A rotary handle on a removable cover works a pinion deep inside a switch box. This part joins them, stays in the box when the cover comes off, and keeps the cover on unless the handle is upright. Distances count from the cover's front face; mm.

- Handle socket: 10.3 square, from 4.5 to 9.5 in front. A slot across it, 5 wide and 36 long, upright when the handle is upright, lets the cross pin through. It must find this part by itself as the cover closes.
- A cross pin, 4 x 28, sits 12 in front, upright when the handle is upright. It passes a keyhole in the cover only in that position.
- Pinion: socket 10.1 square, starting 95.7 behind. A 4 mm pin, parallel to the other, fixes it 101.7 behind.
- Another shaft enters the same socket from the rear, up to 111.4 behind.
- Free room in front of the cover: 45.
- Torque: up to 13 N m.
- Indoors; 1,000 a year.

Both sockets are square, so bright 10 mm square bar fits as it comes. Free-cutting steel suits the little machining left: saw to 135 mm, turn the nose, drill two holes, zinc plate.

The shaft runs from 25 mm in front of the cover to 110 mm behind. That puts 14 mm of it in the pinion and leaves 1.4 mm to the shaft behind.

The front end is turned to a cone, 5 mm long and 6 mm across at the tip, which leads the handle's socket on.

Torsion at 13 N m is 13,000 / (0.208 × 10³) = 63 MPa. Both 4 mm cross holes lie outside the stretch between the sockets, so neither weakens it: the key pin's is 13 mm from the tip, beyond the handle's socket, and the other is inside the pinion. They are drilled in the same direction, which keeps the key pin in step with the pinion.

CAD program (OpenSCAD, mm):

```openscad
// Shaft.

$fn = 96;

PLATE = 5;
DECK_Y = 119;
SHAFT = 10;
SHAFT_L = 135;
SHAFT_TIP = -25;
SHAFT_NOSE = 5;
HUB_PIN = 14;
PIN_D = 4;
NOSE_R = [3, 7.5];
SPACER_L = PLATE + 0.6;
LIFT = 3;
GEAR_Y = DECK_Y - LIFT - (SPACER_L - PLATE) / 2;
KEY_H = 12;
SHAFT_PINS = [for (h = [HUB_PIN - GEAR_Y, KEY_H]) SHAFT_TIP + h];  // one holds the pinion, one keys the cover

// Holes along y, to both sides of each height.
module holes(heights, d, reach = 12) {
    for (z = heights)
        translate([0, 0, z])
            rotate([90, 0, 0])
                cylinder(d = d, h = 2 * reach, center = true);
}

// Square bar with a turned lead-in, whose tip is z = 0.
module square_shaft(side, length) {
    intersection() {
        translate([-side / 2, -side / 2, -length])
            cube([side, side, length]);
        rotate_extrude()
            polygon([
                [0, 0],
                [0, -length],
                [NOSE_R[1], -length],
                [NOSE_R[1], -SHAFT_NOSE],
                [NOSE_R[0], 0]
            ]);
    }
}

difference() {
    square_shaft(SHAFT, SHAFT_L);
    holes(SHAFT_PINS, PIN_D);
}
```
